- Holds the water or water-glycol of a benchtop chiller, at least 3.5 litres below the overflow's mouth, from room temperature to -15 °C. It must drain empty.
- Datum, mm: tank's centre and top of its rim.
- Four posts carry the rim from below, ±82 sideways, ±119 lengthways; their 8 mm spigots pass through it.
- A foam gasket lies on the rim, between outlines of 160 x 240 and 172 x 252.
- The cover's edge reaches down round the rim, 184 x 258 inside.
- Tubes welded in: drain, 10 diameter, in the floor 59 ahead of centre; in the rear wall two coil ends, 8 diameter, ±18 sideways, 15 down, and the overflow, 14 diameter, central, 44 down. Its mouth inside is 9 down.
- Coil and pump take 124 x 124, from 26 ahead of centre to 98 behind, and reach 136 down.
- The deck's floor lies 172.5 down.
- Load: about 4 kg of liquid.
- Make 2,000 a year.

Folded from sheet, this tank would have four upright seams of 140 mm: 2,000 x 0.56 m, or 1,120 m of watertight weld a year. I draw it in one piece from 0.8 mm stainless steel 304, in two draws with an anneal between. That needs its own tool.

Inside it is 150 x 230 x 140 mm. The plan area of 33,450 mm² times 131 mm up to the overflow's mouth gives 4.4 litres. Coil, pump and rounded floor take some of that, and 3.5 remain with room to spare.

The radii are generous so the sheet can flow: 35 mm at the upright corners, 15 at the floor, 4 at the rim. The floor is dished and falls about 174² / 8,000 = 3.8 mm from the rear wall to the drain.

The rim is 182 x 256 mm. It is flat from 4 mm outside the wall's inner face, just before the gasket begins. Four 8.4 mm holes take the post spigots.

All holes are pierced after drawing, which would stretch them. Those for tubes are 0.1 mm over size, a close fit for welding.

The part in CadQuery (millimetres):

```python
"""Tank."""

import cadquery as cq

WIDTH = 220
SHEET = 1.5
TANK_W, TANK_L, TANK_H, TANK_R, TANK_T, TANK_Y = 150, 230, 140, 35, 0.8, 190
FLANGE = (182, 256, 8)
COVER_Z = 402
GASKET_ROOM = 2
TANK_Z = COVER_Z - GASKET_ROOM
POSTS = [(x, y) for x in (-82, 82) for y in (-119, 119)]  # from the tank's middle
DRAIN_Y = 131
DRAIN_Z = 241
OVERFLOW_D = 14
OVERFLOW_Z = 356
TUBE_D = 8
LEG_X = 18
LEG_Z = 385
WALL_PIPES = [(-LEG_X, LEG_Z, TUBE_D), (0, OVERFLOW_Z, OVERFLOW_D), (LEG_X, LEG_Z, TUBE_D)]  # x, z and diameter in the tank's rear wall
DRAIN_ELBOW = ([(0, DRAIN_Y, TANK_Z - TANK_H), (0, DRAIN_Y, DRAIN_Z), (0, 100, DRAIN_Z)], 10, 1, 15)


def front(y):
    """The plane at y as seen from the front; it faces the viewer."""
    return cq.Workplane("XZ", origin=(0, y, 0))


def pierce(body, plane, points, d, depth=SHEET):
    """Holes from the plane inward."""
    return body.cut(plane.pushPoints(points).circle(d / 2).extrude(-depth))


def rounded_plate(width, length, radius, depth):
    """A block with round corners, from z = 0 down."""
    return cq.Workplane("XY").rect(width, length).extrude(-depth).edges("|Z").fillet(radius)


def fillet_opening(body, face, radius):
    """Round the edge of the opening in a face."""
    opening = body.faces(face).val().innerWires()[0]
    return body.newObject(opening.Edges()).fillet(radius)


def tank_room(grow=0):
    """The inside of the tank, from its rim down; the floor is dished toward the drain."""
    sag = 4000
    dish = (
        cq.Workplane("YZ", origin=(0, DRAIN_Y - TANK_Y, sag - TANK_H))
        .circle(sag + grow)
        .extrude(WIDTH / 2, both=True)
    )
    return (
        rounded_plate(TANK_W + 2 * grow, TANK_L + 2 * grow, TANK_R + grow, TANK_H + 5)
        .intersect(dish)
        .faces("<Z")
        .edges()
        .fillet(15 + grow)
    )


def drawn_tank(flange=FLANGE):
    body = tank_room(TANK_T).union(rounded_plate(*flange, TANK_T))
    body = fillet_opening(body, "-Z", 3.2)
    body = body.cut(tank_room())
    return fillet_opening(body, ">Z", 3.2 + TANK_T)


tank = drawn_tank()
tank = pierce(tank, cq.Workplane("XY"), POSTS, 8.4)
tank = pierce(
    tank,
    cq.Workplane("XY", origin=(0, 0, 1 - TANK_H)),
    [(0, DRAIN_Y - TANK_Y)],
    DRAIN_ELBOW[1] + 0.1,
    3,
)
for x, z, d in WALL_PIPES:
    tank = pierce(tank, front(TANK_L / 2 - 1), [(x, z - TANK_Z)], d + 0.1, 3)

result = tank
```
